- Holds an air bellows down on its seat on the back of a glove finger. It goes on after the bellows has been laid in, by hand and without tools.
- Datum: the seat's underside and its middle plane.
- Bellows: a plain length 13 mm across and 9 mm long, axis 14.5 mm up, between folds 19.5 mm across. It is soft and must not be squeezed.
- Seat: 20.4 mm wide and 8.6 mm long, with shoulders 5.5 mm up. Between them a cradle 13.1 mm wide rises to 11 mm.
- Each side of the seat has a slot 5.5 mm wide, whose inner face lies 7.7 mm from the middle. Below a height of 2.2 mm the slot steps in to 6.9 mm from the middle, which leaves a ledge to catch under.
- Load: the bellows pushes with 14.4 N. Where it turns by 60° at a collar, that lifts the collar with about 14 N.
- 26 in each glove, 520,000 a year.

At half a million a year this is a moulded snap part, and it must spread without cracking, so I choose nylon.

It is a hoop with two tongues. The bore is 13.4 mm, which leaves 0.2 mm round the bellows and clears the cradle. The width of 8.6 mm fits the 9 mm plain length, so the folds on both sides locate the bellows without any squeeze. The outside is 19.4 mm across, no wider than the folds.

The hoop lands on the seat's shoulders. Below them the tongues, 5.2 mm wide and 1.8 mm thick, run down in the slots. Their hooks reach about 0.6 mm under the catches and pass them by 0.3 mm, so they drop in despite moulding tolerances. Sloped ends spread the whole hoop as it is pressed on. The holding faces are square and don't slip off under load: 7 N on each tongue is 0.8 MPa of tension, and some 3 MPa of bending, as the hook pulls 1.3 mm off the tongue's middle.

Both sides taper from the middle, so the collar goes on either way round.

CAD program (CadQuery, mm):

```python
"""Collar. A hoop over a plain length of the bellows; it spreads as a whole, with a strain of 0.5%, until its two hooks pass the seat's catches."""

import math

import cadquery as cq

AXIS_H = 14.5  # bellows axis over the seat's underside
NECK_R = 6.5
COLLAR_R, COLLAR_WIDTH = 9.7, 8.6
COLLAR_PLAY = 0.2  # round the bellows, which a collar holds by the folds on its two sides
SEAT_H = 5.5
TONGUE_Y, TONGUE_WIDTH, TONGUE_PLAY, TONGUE_BARB, CATCH_Z, OVERTRAVEL = 7.8, 5.2, 0.1, 0.7, 2.2, 0.3

bore_r, hook, hook_z, foot = NECK_R + COLLAR_PLAY, TONGUE_Y - TONGUE_BARB, CATCH_Z - OVERTRAVEL, 0.2


def drafted(profile, width, taper=0.55):
    """A profile on YZ, drawn out to both sides and narrowing towards both ends with sharp corners."""
    wire = profile.val()
    end = wire.offset2D(-width / 2 * math.tan(math.radians(taper)), "intersection")[0]
    right, left = (
        cq.Solid.makeLoft([wire, end.translate(cq.Vector(x, 0, 0))], True) for x in (width / 2, -width / 2)
    )
    return cq.Workplane(obj=right).union(cq.Workplane(obj=left))


hoop = (
    cq.Workplane("YZ")
    .moveTo(COLLAR_R, AXIS_H)
    .threePointArc((0, AXIS_H + COLLAR_R), (-COLLAR_R, AXIS_H))
    .lineTo(-COLLAR_R, SEAT_H)
    .lineTo(-bore_r - 0.6, SEAT_H)
    .lineTo(-bore_r, SEAT_H + 0.6)
    .lineTo(-bore_r, AXIS_H)
    .threePointArc((0, AXIS_H + bore_r), (bore_r, AXIS_H))
    .lineTo(bore_r, SEAT_H + 0.6)
    .lineTo(bore_r + 0.6, SEAT_H)
    .lineTo(COLLAR_R, SEAT_H)
    .close()
)
tongue = (
    cq.Workplane("YZ")
    .polyline([
        (TONGUE_Y + TONGUE_PLAY, foot),
        (COLLAR_R - 0.1, foot),
        (COLLAR_R - 0.1, SEAT_H + 1),
        (TONGUE_Y, SEAT_H + 1),
        (TONGUE_Y, hook_z),
        (hook, hook_z),
        (hook, hook_z - 0.3),
    ])
    .close()
)

tongue = drafted(tongue, TONGUE_WIDTH)
collar = drafted(hoop, COLLAR_WIDTH).union(tongue).union(tongue.mirror("XZ"))

result = collar
```
